The white grip of a toy pistol needs a contrasting black cover on the rear of its left side, where a child's palm lies, glued on for good and made 100,000 times a year. Three 2.75 mm holes go through the grip's 1.5 mm wall, and from the top one, x to the rear and y up, the others are at (11.6, -26) and (5, -46.4); the wall's flat outside is 13.4 mm from the pistol's middle plane and curves down to that plane along a rear edge through (24.6, -15.6), (7.4, 6.4) and (5.6, 25). A separate butt begins below the line from (-4.9, -64.6) to (28.3, -23), and the cells inside the grip leave over 4 mm free behind the wall.

Two colours side by side could be sprayed, but that takes masking on every grip. A separate black ABS moulding has its colour already and only needs glue.

It is a skin just under 1.2 mm thick whose inner face follows the grip with a 0.04 mm gap for the glue. It wraps round the rear edge and ends on the middle plane. At the bottom it stops along the butt's joint.

Three 2.6 mm pegs place it while the glue sets. They reach 2.4 mm below the grip's flat, through the wall and 0.9 mm beyond, well clear of the cells. Their tips are chamfered to find the holes. Pegs and skin draw in one direction, so the mould has no slides. A rounded panel, 12.7 x 5.7 mm, stands 0.4 mm proud as decoration.

The part in FreeCAD (millimetres):

```python
"""Left grip insert. X runs to the rear, Y up, and Z to the left from the pistol's middle plane; the grip's top peg hole is at (171.4, -48)."""

import FreeCAD as App
import Part
from FreeCAD import Vector
from math import atan2, cos, degrees, hypot, radians, sin, tan

DRAFT = 1.5
RIB_DRAFT = 0.6
PEG_D = 2.6


def polar(radius, angle, centre=(0, 0)):
    return centre[0] + radius * cos(radians(angle)), centre[1] + radius * sin(radians(angle))


GRIP = dict(outline=[(175, -123, 1), (207, -84, 1), (196, -63.6, 3), (178.8, -41.6, 3), (177, -23, 2), (150, -20, 2), (134, -54, 2), (146.6, -62, 5), (151.4, -79, 9),
                     (160, -98, 9)],
            crown=[(181, -112), (197, -88), (186, -66), (169.6, -45), (170, -27), (154, -24), (149, -50), (155, -59), (160, -76), (168, -93)], depth=13.4, rise=5,
            full=0.6)
INSERT = [(158, -114), (172, -122), (208, -76), (202, -60), (183, -38), (181, -25), (176, -23.8), (171.2, -26.2), (165.4, -50.4), (178.4, -71), (175, -90.6),
          (165.6, -106.6)]
INSERT_T, INSERT_PEGS = 1.2, ((171.4, -48), (183, -74), (176.4, -94.4))
INSERT_PANEL = ((184.4, -77.4), 62, 13, 6)  # middle, slope, length, width
BUTT_AT, BUTT_ANGLE = (189.4, -100.6), 44  # the middle of the butt's face, and its slope
BUTT_JOINT = (10.5, 0.13)


def inset(outline, by):
    """The outline with every side moved inward."""
    moved = []
    for a, b, c in zip(outline[-1:] + outline[:-1], outline, outline[1:] + outline[:1]):
        u, v = (Vector(p[1] - q[1], q[0] - p[0], 0).normalize() for p, q in ((a, b), (b, c)))
        step = (u + v) * (by / (1 + u.dot(v)))
        moved.append((b[0] + step.x, b[1] + step.y, *b[2:]))
    return moved


def rectangle(x0, x1, y0, y1, radius=0):
    return [(x0, y0, radius), (x1, y0, radius), (x1, y1, radius), (x0, y1, radius)]


def lofted(outline, rings, spans):
    """A solid through rings of corners. A span of two rings is ruled; one of four is a cubic from its first to its last."""
    count, cuts = len(outline), []
    radii = [p[2] if len(p) > 2 else 0 for p in outline]
    for i in range(count):
        j = (i + 1) % count
        length = hypot(outline[j][0] - outline[i][0], outline[j][1] - outline[i][1])
        taken = radii[i] + radii[j]
        whole = taken > length - 0.3 and taken
        cuts.append((radii[i] / taken, radii[i] / taken) if whole else (radii[i] / length, 1 - radii[j] / length))

    def curves(ring):
        along = lambda i, t: ring[i] + (ring[(i + 1) % count] - ring[i]) * t
        for i in range(count):
            if radii[i]:
                yield [along(i - 1, cuts[i - 1][1]), ring[i], along(i, cuts[i][0])]
            if cuts[i][0] < cuts[i][1]:
                yield [along(i, cuts[i][0]), along(i, cuts[i][1])]

    def patch(net):
        if len(net) == len(net[0]) == 2:
            (a, b), (d, c) = net
            if abs((b - a).cross(d - a).normalize().dot(c - a)) < 1e-8:
                return Part.Face(Part.makePolygon([a, b, c, d, a]))
        surface = Part.BezierSurface()
        surface.increase(len(net) - 1, len(net[0]) - 1)
        for u, row in enumerate(net, 1):
            for v, pole in enumerate(row, 1):
                surface.setPole(u, v, pole)
        return surface.toShape()

    def edge(points):
        if len(points) == 2:
            return Part.LineSegment(*points).toShape()
        curve = Part.BezierCurve()
        curve.setPoles(points)
        return curve.toShape()

    nets = [list(curves(ring)) for ring in rings]
    sides = [patch([nets[k][i] for k in span]) for span in spans for i in range(len(nets[0]))]
    lids = [Part.Face(Part.Wire([edge(c) for c in net])) for net in (nets[0], nets[-1])]
    solid = Part.Solid(Part.Shell(sides + lids))
    if solid.Volume < 0:
        solid.reverse()
    return solid


def level(outline, z):
    return [Vector(p[0], p[1], z) for p in outline]


def slab(outline, z0, z1, draft=DRAFT):
    """A prism with the outline at z0, which narrows toward z1 (or widens, with a negative draft)."""
    return lofted(outline, [level(outline, z0), level(inset(outline, abs(z1 - z0) * tan(radians(draft))), z1)], [(0, 1)])


def cushion(form, wall=0):
    """A form, or with a wall the room in it. It starts a little behind the parting."""
    outline, full, lean = form["outline"], form["full"], tan(radians(DRAFT))
    foot = -1 - abs(wall) / 2
    start = form["rise"] - wall * 0.2
    height = form["depth"] - wall
    top = inset(form["crown"], wall * 0.4)
    base = inset(outline, wall + start * lean)
    first = inset(base, full * (height - start) * lean)
    second = [(t[0] + (p[0] - t[0]) * full, t[1] + (p[1] - t[1]) * full) for p, t in zip(first, top)]
    rings = [level(inset(outline, wall + foot * lean), foot),
             level(base, start),
             level(first, start + (height - start) * full),
             level(second, height),
             level(top, height)]
    return lofted(outline, rings, [(0, 1), (1, 2, 3, 4)])


def above_butt(form):
    slope = atan2(BUTT_JOINT[1], 1)
    origin = Vector(*polar(BUTT_JOINT[0] + 0.03, BUTT_ANGLE + 90, BUTT_AT), 0)
    normal = Vector(*polar(1, BUTT_ANGLE + 90 + degrees(slope)), -tan(radians(RIB_DRAFT)))
    room = Part.makeBox(600, 600, 300, Vector(-300, -300, 0))
    place = App.Placement(origin, App.Rotation(Vector(0, 0, 1), normal))
    return form.common(room.transformed(place.toMatrix()))


def make_left_grip_insert():
    at, slope, length, width = INSERT_PANEL
    body = above_butt(cushion(GRIP, -INSERT_T)).common(slab(INSERT, -0.5, 20, 0.6))

    panel = slab(rectangle(-length / 2, length / 2, -width / 2, width / 2, width / 2), 9, 20)
    place = App.Placement(Vector(*at, 0), App.Rotation(Vector(0, 0, 1), slope))
    panel = cushion(GRIP, -INSERT_T - 0.4).common(panel.transformed(place.toMatrix()))
    body = body.fuse(panel)

    behind = Part.makeBox(600, 600, 60, Vector(-300, -300, -60))
    body = body.cut(cushion(GRIP, -0.04)).cut(behind)

    depth = GRIP["depth"]
    for x, y in INSERT_PEGS:
        tip = Part.makeCone((PEG_D - 0.6) / 2, PEG_D / 2, 0.4, Vector(x, y, depth - 2.4))
        peg = Part.makeCylinder(PEG_D / 2, 2.5, Vector(x, y, depth - 2))
        body = body.fuse(peg.fuse(tip))
    return body.removeSplitter()


result = make_left_grip_insert()
Part.show(result)
```
